Mains and control electronics, about 2 kg, fill a bay along the left side of a wet laboratory robot. A barrier must part them from the work area and carry them. Measure out from the machine's middle, back from the case's front lower edge, and up from the bench. The case's side is 498.5 mm out and its rear flange 738.5 mm back; its front leans back 5 degrees from 38 mm up. The moving bridge reaches 418 mm out, and its motor sweeps over the bay from 428 mm up. Cross bars with M4 threads lie 416 mm out, 34 and 640 mm back, 57 mm up. Three M5 spacers end 425 mm out: 150, 337.5 and 615 mm back, 282, 205 and 212 mm up. A 42 mm square motor crosses 425 mm back, 74 mm up. Cooling air must pass to a fan behind. The wall's inner face also carries the shelf of the bridge's cable chain, on two M3 screws 276 and 416 mm back, 226 mm up, and the mains inlet's cover, on two more 707 mm back, 90 and 170 mm up. The mains cable enters 688 mm back, 130 mm up. The mains earth and five earth leads meet here; 120 a year.

One sheet serves as barrier, mounting plate and earth. I choose 2 mm 5052 aluminium, laser-cut with two bends. The foot turns inward onto the cross bars. The top turns outward at 390 mm and forms the bay's lid, 38 mm below the sweeping motor. Wall and lid keep about 4 mm from the case, so drips from above meet metal before electronics.

The wall stands 425 to 427 mm out, 7 mm clear of the bridge. Three screws into the spacers stop a sheet 726 mm long from drumming.

The front edge follows the case's slope. A notch straddles the motor that crosses below. Five slots, 96 x 3 mm, let air through near the rear and keep fingers out. Cables to the bridge and the rear panel pass in 20 mm grommet holes, and the mains cable in an M12 gland that clamps it. The rest run under the foot, in the 15 mm between it and the case's floor.

Devices screw into clinch nuts or pressed standoffs, since 2 mm gives too little thread. Five pressed studs and one separate screw for the mains earth give each lead a point of its own.

The model, in CadQuery:

```python
"""Electrics wall."""

import cadquery as cq
import math

CLEARANCE = {3: 3.4, 4: 4.5, 5: 5.5}
CLINCH_HOLE = 4.2
STANDOFF_HOLE = 4.2


def grid(us, vs):
    return [(u, v) for u in us for v in vs]


def row(middle, pitch, count):
    return [middle + pitch * (k - (count - 1) / 2) for k in range(count)]


def both(half):
    return (-half, half)


def moved(spots, place):
    return [(u + place[0], v + place[1]) for u, v in spots]


WIDTH = 1000
DEPTH = 740
BOTTOM = 38
LEAN = 5
CORNER_R = 36
SHEET = 1.5
PAN_T = 2
PAN_Z = 40
PAN_FRONT = 8
FLOOR = PAN_Z + PAN_T
INLET_SPOT = (-370, 130)
BOOT_MOUTH = (11, -53.5)
PANEL_Y = DEPTH + SHEET
FOOT_YS = (34, 640)
BAR_T = 15
SEAT = FLOOR + BAR_T
NEMA17_SIZE = 42
SCREW_H = 17
SCREW_OFF = 45
X2_Y = 470
BAY_X = 427
BAY_T = 2
BAY_TOP = 390
BAY_FLANGE = 22
BAY_GAP, BAY_VENT, BAY_VENT_SPOTS = 4, (96, 3), grid(row(-712, 7, 5), [298])  # the left wall and its lid come this near the case all round
WALL = cq.Plane(origin=(-BAY_X, 0, 0), xDir=(0, -1, 0), normal=(-1, 0, 0))  # spots on the wall are (-y, z)
BAY_SCREWS = [(-(BAY_X - BAY_FLANGE / 2), y) for y in FOOT_YS]
STAY_SPOTS = [(150, 282), (337.5, 205), (615, 212)]
SUPPLY, SUPPLY_AT = (215, 115, 30), (-525, 300)  # on a plate that is unscrewed through the hatch
GUARD_WALL = 2
PLATE_HALF_H = 72
DRIVERS = [(-y, 130) for y in (140, 280, 560)]
LAN_BOX_AT = (-375, 352)
MAIN_BOARD = (170, 120)
MAIN_BOARD_AT = (-250, 295)
EARTH_SPOT = (-678, 300)
INLET_COVER_YS, INLET_COVER_ZS, INLET_COVER_EAR = (675, DEPTH - 1), row(INLET_SPOT[1], 64, 2), 12  # its inside
MAINS_GLAND_D = 12
MAINS_GLAND_AT = (-PANEL_Y - BOOT_MOUTH[1], INLET_SPOT[1])
GROMMETS, GROMMET_D = [(-470, 205), (-695, 227), (-700, 368)], 20  # Y chain, Ethernet, fans
SUPPLY_SCREWS = grid(both(75), both(25))
PLATE_SCREWS = [(70, v) for v in both(PLATE_HALF_H - 6)]
GUARD_SCREWS = [(-SUPPLY[0] / 2, v) for v in both(PLATE_HALF_H - 6)]
DRIVER_SCREWS = [(u, 0) for u in both(55.5)]
LAN_BOX_SCREWS = [(u, 0) for u in both(19)]
MAIN_BOARD_SCREWS = grid(both(MAIN_BOARD[0] / 2 - 5), both(MAIN_BOARD[1] / 2 - 5))
INLET_COVER_SCREWS = [
    (-sum(INLET_COVER_YS) / 2, z + s * (GUARD_WALL + INLET_COVER_EAR / 2)) for s, z in zip((-1, 1), INLET_COVER_ZS)]
STUD_D, STUD_L, CASE_STUD_Y = 4, 8, 690
STUDS = [(-640, z) for z in row(165, 22, 5)]
Y_SHELF_Z = 240
Y_SHELF_YS = (245, 447)
Y_SHELF_SCREWS = [(-y, Y_SHELF_Z - 14) for y in row(sum(Y_SHELF_YS) / 2, 140, 2)]

ON_ELECTRICS = [spot for p in DRIVERS for spot in moved(DRIVER_SCREWS, p)] + moved(LAN_BOX_SCREWS, LAN_BOX_AT)
ON_SUPPLY_PLATE = moved(PLATE_SCREWS + GUARD_SCREWS, SUPPLY_AT)

inset, motor = SHEET + BAY_GAP, NEMA17_SIZE / 2 + BAY_GAP
lid_front = round((BAY_TOP - BOTTOM) * math.tan(math.radians(LEAN)) + inset)

# A wall with its foot turned in and its top turned out
outer, inner = -BAY_X, BAY_T - BAY_X
foot_end, lid_end = BAY_FLANGE - BAY_X - BAY_T + BAY_T - 0, inset - WIDTH / 2
bend_in, bend_out = BAY_T, 2 * BAY_T  # radii
wall = (
    cq.Workplane("XZ", origin=(0, PAN_FRONT, 0))
    .moveTo(foot_end, SEAT + BAY_T)
    .lineTo(inner + bend_in, SEAT + BAY_T)
    .tangentArcPoint((inner, SEAT + BAY_T + bend_in), relative=False)
    .lineTo(inner, BAY_TOP - bend_out)
    .tangentArcPoint((inner - bend_out, BAY_TOP), relative=False)
    .lineTo(lid_end, BAY_TOP)
    .lineTo(lid_end, BAY_TOP - BAY_T)
    .lineTo(outer - bend_in, BAY_TOP - BAY_T)
    .tangentArcPoint((outer, BAY_TOP - BAY_T - bend_in), relative=False)
    .lineTo(outer, SEAT + bend_out)
    .tangentArcPoint((outer + bend_out, SEAT), relative=False)
    .lineTo(foot_end, SEAT)
    .close()
    .extrude(-(DEPTH - inset - PAN_FRONT))
)

# the lid follows the case's corner, and lets its earth stud pass
wall = wall.edges("|Z").edges("<X").edges(">Y").fillet(CORNER_R - inset)
wall = wall.cut(
    cq.Workplane("XY", origin=(-WIDTH / 2, CASE_STUD_Y, BAY_TOP - BAY_T))
    .box(STUD_L + 2, 12, BAY_T, centered=(False, True, False))
    .edges("|Z").fillet(2)
)

# it follows the sloping front, and straddles the X2 motor
wall = wall.cut(
    cq.Workplane("YZ", origin=(-WIDTH / 2, 0, 0))
    .polyline([(0, SEAT + 10), (PAN_FRONT, SEAT + 10), (lid_front, BAY_TOP - 10), (lid_front, BAY_TOP), (0, BAY_TOP)])
    .close()
    .extrude(WIDTH / 2)
)
wall = wall.cut(
    cq.Workplane("XY", origin=(-WIDTH / 2, X2_Y - SCREW_OFF, 0))
    .box(WIDTH / 2, 2 * motor, SEAT + SCREW_H + motor, centered=(False, True, False))
    .edges("|X").fillet(2)
)

# the foot's screws
wall = wall.cut(
    cq.Workplane("XY", origin=(0, 0, SEAT)).pushPoints(BAY_SCREWS).circle(CLEARANCE[4] / 2).extrude(BAY_T)
)

wall = (
    wall.copyWorkplane(cq.Workplane(WALL))
    .pushPoints([(-y, z) for y, z in STAY_SPOTS]).circle(CLEARANCE[5] / 2).cutBlind(-BAY_T)
    .pushPoints(GROMMETS).circle(GROMMET_D / 2).cutBlind(-BAY_T)
    .pushPoints(BAY_VENT_SPOTS).slot2D(*BAY_VENT, 90).cutBlind(-BAY_T)
    .pushPoints([MAINS_GLAND_AT]).circle(MAINS_GLAND_D / 2 + 0.15).cutBlind(-BAY_T)
    .pushPoints(moved(SUPPLY_SCREWS, SUPPLY_AT)).circle(10 / 2).cutBlind(-BAY_T)  # room for their heads
    .pushPoints([EARTH_SPOT]).circle(CLEARANCE[4] / 2).cutBlind(-BAY_T)
    .pushPoints(Y_SHELF_SCREWS).circle(CLEARANCE[3] / 2).cutBlind(-BAY_T)
    .pushPoints(ON_ELECTRICS + ON_SUPPLY_PLATE + INLET_COVER_SCREWS).circle(CLINCH_HOLE / 2).cutBlind(-BAY_T)
    .pushPoints(STUDS).circle(STUD_D / 2).cutBlind(-BAY_T)
    .pushPoints(moved(MAIN_BOARD_SCREWS, MAIN_BOARD_AT)).circle(STANDOFF_HOLE / 2).cutBlind(-BAY_T)
)

result = wall
```
